- Job: the shoulder between tub and top cover of a 24 cm robot floor wiper.
- Datum: robot's centre at floor level, y to the front, z up.
- Tub below: rim at z 53, radius 118.4 to 120, lowered to z 45 over 147 mm at the front and to z 43.5 at the rear gaps. Four screw seats with 3 mm holes, at x ±83: z 51 at y 66, z 45.5 at y −66.
- Cover above: round skirt of 100 mm radius with its foot at z 60. The sunk panel in its top is 145 mm wide and runs out at the front. At the rear its tabs reach radius 120 at z 54.5, with two gaps between them, 26.5° either side of the rear.
- Cover's posts: 5.5 mm diameter, ending at z 53, at (±45, 78) and (±84, −46).
- Drive: up to z 56, within radius 80.
- Load: the robot's 4.4 N when it is lifted by its cover. Indoor use.
- 60,000 a year.

This is a ring that has to join two neighbours and look clean from above. I mould it in ABS with 1.5 mm walls and part the mould along the top face's outline, so no line crosses a visible surface.

A 164 mm opening leaves the drive free. Outside it, a ledge at z 60 lies under the cover's skirt, rises to 61.5 at radius 111 and then slopes down to the rim. At the rear the deck drops to z 54.5 for the cover's tabs, and two pockets go on down to z 45 in the gaps. The front is stepped down over 145 mm.

A lip 2.5 mm deep stiffens the rim at the rear and leads it into the tub, with 0.9 mm of room. Carried on round both sides, its root would fill the corner under the rim's slope: the section there would be 3 mm, twice the wall, and likely to sink in the visible slope. So this corner is cored out from below to the 1.5 mm wall inside radius 118.4, which leaves the tub's rim a seat 1.6 mm wide. In the lip's place, five radial ribs on each side reach just as deep, with the same room. They are 5 mm long, to bear a knock when the shell is closed, and at most 0.8 mm thick, about half the wall, to keep sink marks off the slope.

Four cups of 5.9 mm take the cover's posts, and screws pass up through their 1.5 mm floors. Four bosses of 5.5 mm stand on the tub's seats, with 2.05 mm pilots for 2.6 mm tapping screws. All screws enter from below and stay out of sight.

The part in build123d (millimetres):

```python
"""Upper body."""

from functools import cache
from math import atan2, radians, tan
from build123d import *

WALL = 1.5
DRAFT = 1
FINE_DRAFT = 0.6  # ribs, bosses and bores
SHUT_DRAFT = 2.5  # where the mould's halves shut on each other
PLAY = 0.2  # between mouldings that lie in each other
LEAD_IN = 0.3
PILOT_D = 2.05
CLEAR_D = 3.0
BOSS_D = 5.5
RADIUS = 120
UNDER_Z = 2.5  # ground clearance
RIM_Z = 54.5
SEAM_Z = RIM_Z - WALL  # the tub meets the upper body just under the chamfer
DRUM_DRAFT = 2
CREST_R, CREST_Z, LEDGE_Z = 111, 61.5, 60  # the ledge falls from its crest to the cover's skirt
BROW_Z, BROW_SLOPE, BROW_DRAFT = 46.5, 6, 5  # the shelf that is stepped down at the front
NOTCH_ANGLE, NOTCH_R, NOTCH_W, NOTCH_FLARE, NOTCH_Z = 26.5, 89.5, 23, 28, 45
DECK_OPENING_R = 82
LIP_H, LIP_PLAY = 2.5, 0.9
SEAT_R = 118.3  # the core under the slope ends here, and widens by its draft to the tub's rim at 118.4
LIP_RIBS, LIP_RIB_PITCH, LIP_RIB_STARTS = 5, 15, (-15, 135)  # on each side, in degrees from the x axis
LIP_RIB_L, LIP_RIB_T = 5, 0.8
FAR = 150  # cutters reach this far from the centre
TOP_Z = 65
SKIRT_R = 100
WING_ANGLE = 22  # the wings end this far behind the cross axis
PANEL_W = 145
POSTS = [(-45, 78), (45, 78), (-84, -46), (84, -46)]  # cover to upper body
POST_Z = 53
TOWER_X, TOWER_Y, TOWER_BOSS_L = 83, 66, 7.5  # tub to upper body
TOWERS = [(side * TOWER_X, y, deck - WALL - TOWER_BOSS_L) for y, deck in ((TOWER_Y, LEDGE_Z), (-TOWER_Y, RIM_Z)) for side in (-1, 1)]
CUT = Mode.SUBTRACT


def slope(angle):
    return tan(radians(angle))


def mitre(t, rise, run):
    """How far the corner between a level face and a bevel moves along that face when both move in by t."""
    return t * tan(atan2(rise, run) / 2)


def mirrored(half):
    """A closed outline from its right half."""
    return [*half, *((-x, y) for x, y in reversed(half))]


def outline(points, grow=0):
    with BuildSketch() as sketch:
        with BuildLine():
            Polyline(*points, close=True)
        make_face()
        if grow:
            offset(amount=grow, kind=Kind.INTERSECTION)
    return sketch.sketch


def oblong(length, width, r=0):
    with BuildSketch() as sketch:
        RectangleRounded(length, width, r) if r else Rectangle(length, width)
    return sketch.sketch


def prism(sketch, root, tip, draft=DRAFT):
    """The sketch at height root, narrowing by the draft toward height tip."""
    face = sketch.faces()[0]
    with BuildPart() as part:
        extrude(face if face.normal_at().Z > 0 else -face, abs(tip - root), taper=draft)
        if tip < root:
            mirror(about=Plane.XY, mode=Mode.REPLACE)
    return part.part.moved(Location((0, 0, root)))


def turned(points):
    """A profile of (radius, height) points, revolved about z."""
    with BuildPart() as part:
        with BuildSketch(Plane.XZ):
            add(outline(points))
        revolve(axis=Axis.Z)
    return part.part


def peg(d, tip, root, draft=FINE_DRAFT):
    """A boss or a cored hole: d across at height tip, widening toward height root."""
    return turned([(0, tip), (d / 2, tip), (d / 2 + abs(root - tip) * slope(draft), root), (0, root)])


def pilot(mouth, end):
    """The drafted pilot hole of a tapping screw, PILOT_D across at half its depth."""
    flare, lead = abs(end - mouth) / 2 * slope(FINE_DRAFT), LEAD_IN if end > mouth else -LEAD_IN
    r = PILOT_D / 2
    return turned([(0, mouth), (r + flare + LEAD_IN, mouth), (r + flare, mouth + lead), (r - flare, end), (0, end)])


def drum_radius(z):
    return RADIUS - (RIM_Z - z) * slope(DRUM_DRAFT)


def notches(t, play=0):
    """The two rear notches, grown by t."""
    half = [(NOTCH_W / 2 + (FAR - NOTCH_R) * slope(NOTCH_FLARE), -FAR), (NOTCH_W / 2, -NOTCH_R)]
    notch = prism(outline(mirrored(half), t + play), TOP_Z, NOTCH_Z - t, SHUT_DRAFT)
    return [notch.rotate(Axis.Z, side * NOTCH_ANGLE) for side in (-1, 1)]


def brow(t, play=0):
    """The step at the front, as wide as the cover's panel, grown by t."""
    foot = SKIRT_R + (LEDGE_Z - BROW_Z) * slope(BROW_DRAFT) - t
    head = SKIRT_R - (TOP_Z - LEDGE_Z) * slope(BROW_DRAFT) - t
    shelf = [(r, BROW_Z - t + (RADIUS - r) * slope(BROW_SLOPE)) for r in (foot, 2 * FAR)]
    with BuildPart() as step:
        add(turned([*shelf, (2 * FAR, TOP_Z), (head, TOP_Z)]))
        with Locations((0, FAR / 2 + 5)):
            add(prism(oblong(PANEL_W + 2 * (t + play), FAR), TOP_Z, UNDER_Z, SHUT_DRAFT), mode=Mode.INTERSECT)
    return step.part


def wing_sector(grow):
    """The rear sector, in which the cover reaches out to the rim."""
    edge_y = -FAR * slope(WING_ANGLE)
    return outline([(0, 0), (-FAR, edge_y), (-FAR, -FAR), (FAR, -FAR), (FAR, edge_y)], grow)


@cache
def deck_skin(t):
    """All that lies under the top face of the upper body, moved in by t."""
    shift = mitre(t, CREST_Z - RIM_Z, RADIUS - CREST_R)
    with BuildPart() as skin:
        add(turned([(0, UNDER_Z), (2 * FAR, UNDER_Z), (2 * FAR, RIM_Z - t), (RADIUS - shift, RIM_Z - t),
                    (CREST_R - shift, CREST_Z - t), (SKIRT_R + 1, LEDGE_Z - t), (0, LEDGE_Z - t)]))
        add(prism(wing_sector(t + PLAY + (TOP_Z - RIM_Z) * slope(SHUT_DRAFT)), TOP_Z, RIM_Z - t, SHUT_DRAFT), mode=CUT)
        add([*notches(t), brow(t)], mode=CUT)
    return skin.part


lip_r = drum_radius(SEAM_Z - LIP_H) - WALL - LIP_PLAY
lip = turned([(lip_r - WALL + LEAD_IN, SEAM_Z - LIP_H), (lip_r - LEAD_IN, SEAM_Z - LIP_H), (lip_r, SEAM_Z - LIP_H + LEAD_IN), (lip_r, SEAM_Z),
              (RADIUS + 1, SEAM_Z), (RADIUS + 1, LEDGE_Z), (lip_r - WALL, LEDGE_Z)])
with BuildPart() as core:  # clears the corner under the slope at both sides, which would sink if the lip's root filled it
    add(peg(2 * SEAT_R, CREST_Z, SEAM_Z - 2 * LIP_H))
    add(prism(wing_sector(WALL), TOP_Z, UNDER_Z), mode=CUT)
with BuildPart() as rim:  # the lip at the rear, and the seat of the tub's rim
    add(lip)
    add(core.part, mode=CUT)
with BuildPart() as ribs:  # take the lip's place at both sides
    for start in LIP_RIB_STARTS:
        with PolarLocations(lip_r, LIP_RIBS, start, LIP_RIBS * LIP_RIB_PITCH):
            add(prism(oblong(2 * LIP_RIB_L, LIP_RIB_T), LEDGE_Z, SEAM_Z - 2 * LIP_H, FINE_DRAFT))
    add(turned([(0, SEAM_Z - LIP_H), (lip_r - LEAD_IN, SEAM_Z - LIP_H), (lip_r, SEAM_Z - LIP_H + LEAD_IN), (lip_r, CREST_Z), (0, CREST_Z)]), mode=Mode.INTERSECT)
with BuildPart() as room:
    add(deck_skin(WALL))
    add(rim.part, mode=CUT)  # stiffens the rim and leads it into the tub
    add(ribs.part, mode=CUT)
    for x, y in POSTS:  # cups for the cover's posts
        with Locations((x, y)):
            add(peg(BOSS_D + 2 * PLAY + 2 * WALL, POST_Z - WALL, LEDGE_Z, DRAFT), mode=CUT)
    for x, y, z in TOWERS:  # bosses for the shell screws
        with Locations((x, y)):
            add(peg(BOSS_D, z, CREST_Z), mode=CUT)
with BuildPart() as body:
    add(turned([(DECK_OPENING_R + 0.5, NOTCH_Z - 2 * WALL), (drum_radius(NOTCH_Z - 2 * WALL), NOTCH_Z - 2 * WALL), (drum_radius(TOP_Z), TOP_Z), (DECK_OPENING_R, TOP_Z)]))
    add(deck_skin(0), mode=Mode.INTERSECT)
    add(room.part, mode=CUT)
    with Locations(*POSTS):
        add(peg(BOSS_D + 2 * PLAY, POST_Z, LEDGE_Z, DRAFT), mode=CUT)
        add(peg(CLEAR_D, POST_Z - WALL, POST_Z), mode=CUT)
    for x, y, z in TOWERS:
        with Locations((x, y)):
            add(pilot(z, z + TOWER_BOSS_L + WALL / 2), mode=CUT)

result = body.part
```
